One sheet of the fixed core in a ten-pole motor with twelve coils, running at 250 Hz. Eighty sheets make a stack 40 mm long, so we use 1.6 million a year. Measure everything from the axis and one datum tooth.

- Outside: shrunk into an aluminium bore of 76 JS7, and still touching it at 105 °C.
- Inside: a rotor 48.0 mm across. Its own sheet, of the same steel, is 43.6 mm across.
- Each tooth carries nine turns of 1.5 mm enamelled wire in two layers, over 0.25 mm film. A hook lays the wire in from the bore.
- Moulded end pieces have 1.7 mm pegs at radius 36, on the teeth at 60°, 150° and 300°.
- A 2.5 mm pin at 210°, tip at radius 37.1, takes the peak torque: 125 N.

I stamp it from 0.5 mm M400-50A coated with bonding varnish, in a progressive die. The bore is 49 mm, 0.5 mm clear of the rotor, and the rotor's 43.6 mm sheet can drop out of it in the same die.

Teeth are 6.2 mm wide. The yoke carries half a tooth's flux each way, and at its thinnest, behind the middle of a slot, it is 3.1 mm. The slot opening is 2.4 mm, enough for the hook to pass 1.5 mm wire.

The outside is 76.1 mm. Aluminium outgrows the steel by 0.074 mm at 105 °C, so the fit needs at least that much shrink. Punching can't hold it, so the blank carries 0.1 mm a side and the baked stack is ground to ±0.01 mm.

The pin's notch is 2.6 mm wide with its floor at 36.9 mm, and the three peg holes are 2 mm.

CAD program (CadQuery, mm):

```python
"""Stator lamination. One tooth lies on the x axis."""

import math
import cadquery as cq

BORE = 76  # JS7
PIN_TOOTH = 7
SHEET = 0.5
SHRINK = 0.1
STATOR_D = BORE + SHRINK
STATOR_BORE = 49
SLOTS = 12
TOOTH, TOOTH_ROOT, TOOTH_NECK, TIP, TIP_BACK = 6.2, 33.8, 25.6, 10.8, 24.8
SLOT_R, PIN_NOTCH, PIN_NOTCH_FLOOR = 0.5, 2.6, 36.9
PEG_PCD, PEG_HOLE, PEG_TEETH = 72, 2, (2, 5, 10)  # uneven, so that the moulded end pieces fit one way only


def turned(point, degrees):
    """A point of the plane, turned about the origin."""
    c, s = math.cos(math.radians(degrees)), math.sin(math.radians(degrees))
    return (point[0] * c - point[1] * s, point[0] * s + point[1] * c)


def on_teeth(radius):
    """Places on the three teeth that have peg holes."""
    return [turned((radius, 0), k * 360 / SLOTS) for k in PEG_TEETH]


def slot_corners():
    """A slot that lies on the x axis, from one tooth's tip round to the next one's."""
    side = [turned(p, 180 / SLOTS) for p in ((TIP_BACK, -TIP / 2), (TOOTH_NECK, -TOOTH / 2), (TOOTH_ROOT, -TOOTH / 2))]
    return [(x, -y) for x, y in side] + [(TOOTH_ROOT / math.cos(math.pi / SLOTS), 0)] + side[::-1]


def slot_outline():
    """A slot's corners with its opening into the bore."""
    corners = slot_corners()
    mouth = STATOR_BORE / 2 - 1
    return [(mouth, corners[0][1]), *corners, (mouth, corners[-1][1])]


slot = (
    cq.Workplane("XY")
    .polyline(slot_outline())
    .close()
    .extrude(SHEET)
    .edges("|Z")
    .filter(lambda e: abs(e.Center().y) > 2 or e.Center().x > TOOTH_ROOT)
    .fillet(SLOT_R)
)
pin_notch = (
    cq.Workplane("XY")
    .box(PIN_NOTCH, PIN_NOTCH, SHEET, centered=(True, True, False))
    .edges("|Z")
    .fillet(SLOT_R / 2)
    .translate((PIN_NOTCH_FLOOR + PIN_NOTCH / 2, 0, 0))
    .rotate((0, 0, 0), (0, 0, 1), PIN_TOOTH * 360 / SLOTS)
)

part = cq.Workplane("XY").circle(STATOR_D / 2).circle(STATOR_BORE / 2).extrude(SHEET)
for i in range(SLOTS):
    part = part.cut(slot.rotate((0, 0, 0), (0, 0, 1), (i + 0.5) * 360 / SLOTS))
part = part.cut(cq.Workplane("XY").pushPoints(on_teeth(PEG_PCD / 2)).circle(PEG_HOLE / 2).extrude(SHEET))
part = part.cut(pin_notch)

result = part
```
